- Props the overhanging rear corner of a thin plastic deck on a hatch below it.
- Datum: the hatch's top, on the hull's centre line.
- Underside of the deck above the datum: 88 mm at 95 mm inboard, 81 mm at the centre, 73 mm at 95 mm outboard; a crown of 12.5 m radius.
- These heights hold 203 mm aft of the hatch's middle, where the part stands; the deck falls 5.2° toward the stern.
- The hatch is flat ASA, 212 mm wide; its gasket supports it from 74 to 95 mm either side of centre.
- The deck lifts off for service and must not be fixed to this part.
- Load: 500 N downward, from someone leaning on the corner.
- Sun, spray and heat. 12 a year.

An upright plate across the hatch does the job, bonded at its foot and free at its top. It is routed from 6 mm ASA sheet, the hatch's own material, so the glue suits both. A laser would melt the edges and give off hydrogen cyanide.

The plate is 190 mm wide. Its ends stand over the gasket on both sides, so the load goes down into the coaming and not into the middle of the hatch.

Its top follows the deck's crown about 0.6 mm below it. The deck can lie on its own fixings, and touches the bearer only when someone leans on it. The plate is 72 mm high outboard and 87 mm inboard. Taken as a column with a free top at the greater height, it buckles at about 2.4 kN, nearly five times the load.

The part in build123d (millimetres):

```python
"""Deck bearer. It stands on an aft hatch, under the corner of the deck.

Drawn flat, with x outboard from the boat's centre line and y up from the boat's base line.
The brief's datum, the hatch's top on the hull's centre line, is at x = 1020, y = 701.
"""

import math
from build123d import *

BOND = 0.2
BASE = (Align.CENTER, Align.CENTER, Align.MIN)
HULL_Y = 1020
HATCH_Z = 694
HATCH_T = 5
HATCH_SEAL_T = 2
CAMBER_R = 12500
AFT_X0 = 1016
AFT_TOP = 912
AFT_TILT = 5.2
DECK_WALLS = {"fore": 3.5, "mid": 3, "aft": 3, "tail": 3}
FRAME_T = 6
FRAME_GAP = 0.6
BEARER_X = 1950
BEARER_W = 190


def tan(degrees):
    return math.tan(math.radians(degrees))


def rod(d, start, way, length):
    return Solid.make_cylinder(d / 2, length, Plane(start, z_dir=way))


def bores(holes):
    cutters = []
    for h in holes:
        d, tip = h.get("ream", h["d"]), h["at"] + h["along"] * h["depth"]
        cutters.append(rod(d, h["at"], h["along"], h["depth"]))
        if h.get("tap_depth", h["depth"]) < h["depth"]:
            cutters.append(Solid.make_cone(d / 2, 0, 0.3 * d, Plane(tip, z_dir=h["along"])))
        if "countersink" in h:
            cutters.append(Solid.make_cone(h["countersink"] / 2 + 0.5, 0, h["countersink"] / 2 + 0.5, Plane(h["at"] - h["along"] * 0.5, z_dir=h["along"])))
        if "tap" in h:
            cutters.append(rod(h["tap"], h["at"], h["along"], h.get("tap_depth", h["depth"])))
    return cutters


def plate(outline, thickness, openings=(), holes=()):
    """A flat piece on z = 0, with round openings (x, y, d) and drilled holes."""
    with BuildPart() as flat:
        with BuildSketch():
            add(outline)
            for x, y, d in openings:
                with Locations((x, y)):
                    Circle(d / 2, mode=Mode.SUBTRACT)
        extrude(amount=thickness)
        if holes:
            add(bores(holes), mode=Mode.SUBTRACT)
    return flat.part


foot, crown = HATCH_Z + HATCH_SEAL_T + HATCH_T + BOND / 2, AFT_TOP - (BEARER_X + FRAME_T - AFT_X0) * tan(AFT_TILT)
with BuildSketch() as outline:
    with Locations((HULL_Y, foot)):
        Rectangle(BEARER_W, 150, align=BASE[1:])
    with Locations((0, crown - CAMBER_R)):
        Circle(CAMBER_R - DECK_WALLS["aft"] - FRAME_GAP, mode=Mode.INTERSECT)

result = plate(outline.face(), FRAME_T)
```
